The camera of a racing quadcopter hangs between two of these side supports. The pilot sets its upward angle by hand, and it must stop at 10 and 55 degrees.

Measured from the camera's pivot:
- The deck's top face is 16 mm below, the roof's underside 14 mm above. Both are 2 mm sheet and are drawn together on posts 30 mm long.
- The deck has a slot 2.1 x 4.3 mm centred 2.8 mm ahead, the roof one centred 1.2 mm behind. Their corners are relieved.
- The camera is 19 mm wide. It has an M2 thread at the pivot and another 6.7 mm away, 48 degrees below straight back when the camera is level.

The camera weighs about 6 g and sees 11 g in flight, plus knocks. Its support must not rattle. Make 3,000 a year, one shape for both sides.

One flat profile serves left and right, so I rout it from 2 mm phenolic laminate to suit the 2.1 mm slots.

Rattle is the main risk. The shoulders are 30.08 mm apart against posts of 30 mm, so the roof nips the cheek when it is screwed down. That needs a close height tolerance. Tabs 4.2 mm long only locate it. A small relief beside each tab lets the shoulders seat.

The pivot screw passes through a 2.2 mm hole. For the end stops I use the camera's second thread: a 2 mm set screw in it runs in an arc slot of 6.7 mm radius and 2.2 mm width, spanning 45 degrees. The slot lies from 58 to 103 degrees below straight back, which is where that thread travels between 10 and 55 degrees. The 0.1 mm of play at each end adds about one degree.

The front edge is hollowed beside the lens, leaving about 2.3 mm of wall ahead of the pivot hole.

The model, in CadQuery:

```python
"""Camera cheek."""

import math

import cadquery as cq

PLATE, ARM_THICK, POST_LENGTH = 2, 5, 30
STRAP_THICK = 1.5
STRAP_GAP = 0.1
PAD = 3
Z_SEAT = 2 * STRAP_THICK + STRAP_GAP  # the pad under the aircraft stands on two layers of the battery strap
Z_BOTTOM = Z_SEAT + PAD
Z_ARM = Z_BOTTOM + PLATE
Z_MIDDLE = Z_ARM + ARM_THICK
Z_DECK = Z_MIDDLE + PLATE
Z_TOP = Z_DECK + POST_LENGTH
M2_CLEAR = 2.2
CAMERA_Y = -35.2
CAMERA_Z = Z_DECK + 16
TAB = 4.2
TOP_TAB_Y = -34
FOOT_TAB_Y = -38
STOP_PLAY = 0.2
CHEEK_NIP = 0.04  # at each shoulder: the cheeks are taller than the standoffs, so the top plate clamps them
TILT_RANGE, STOP_D, STOP_R, STOP_ANGLE = (10, 55), 2, 6.7, -48  # a set screw in each second side thread runs in the cheek's arc slot


def outline(corners):
    """A wire through corners (x, y, radius)."""
    face = cq.Face.makeFromWires(cq.Wire.makePolygon([cq.Vector(x, y, 0) for x, y, _ in corners], close=True))
    for x, y, radius in corners:
        if radius:
            corner = min(face.Vertices(), key=lambda v: (v.Center() - cq.Vector(x, y, 0)).Length)
            face = face.fillet2D(radius, [corner])
    return face.outerWire()


def cheek_outline():
    """Drawn about the camera's pivot: x is the aircraft's y, toward the tail, and y its z, upward."""

    def tab(y, z, way):
        """A tab with a relief each side, so that the shoulders seat."""
        half = [(TAB / 2 + 1.3, 0, 0), (TAB / 2 + 1.3, -0.7, 0.6), (TAB / 2, -0.7, 0.6), (TAB / 2, PLATE - 0.1, 0.4)]
        return [(y + way * u, z + way * v, r) for u, v, r in half + [(-u, v, r) for u, v, r in reversed(half)]]

    top, foot = Z_TOP + CHEEK_NIP, Z_DECK - CHEEK_NIP
    back = -28
    corners = [(back, top, 1), *tab(TOP_TAB_Y, top, 1), (-42, top, 0.5), (-37, CAMERA_Z, 28), (-42.4, foot, 0.3), *tab(FOOT_TAB_Y, foot, -1), (back, foot, 1)]
    return outline([(y - CAMERA_Y, z - CAMERA_Z, r) for y, z, r in corners])


def tilt_slot():
    def polar(radius, angle):
        return radius * math.cos(math.radians(angle)), radius * math.sin(math.radians(angle))

    start, end = STOP_ANGLE - TILT_RANGE[1], STOP_ANGLE - TILT_RANGE[0]
    middle = (start + end) / 2
    inner, outer = STOP_R - (STOP_D + STOP_PLAY) / 2, STOP_R + (STOP_D + STOP_PLAY) / 2
    return (
        cq.Workplane("XY")
        .moveTo(*polar(outer, start))
        .threePointArc(polar(outer, middle), polar(outer, end))
        .tangentArcPoint(polar(inner, end), relative=False)
        .threePointArc(polar(inner, middle), polar(inner, start))
        .tangentArcPoint(polar(outer, start), relative=False)
        .close()
    )


cheek = (
    cq.Workplane("XY")
    .add(cheek_outline())
    .toPending()
    .extrude(PLATE)
    .cut(cq.Workplane("XY").circle(M2_CLEAR / 2).extrude(PLATE))
    .cut(tilt_slot().extrude(PLATE))
)

result = cheek
```
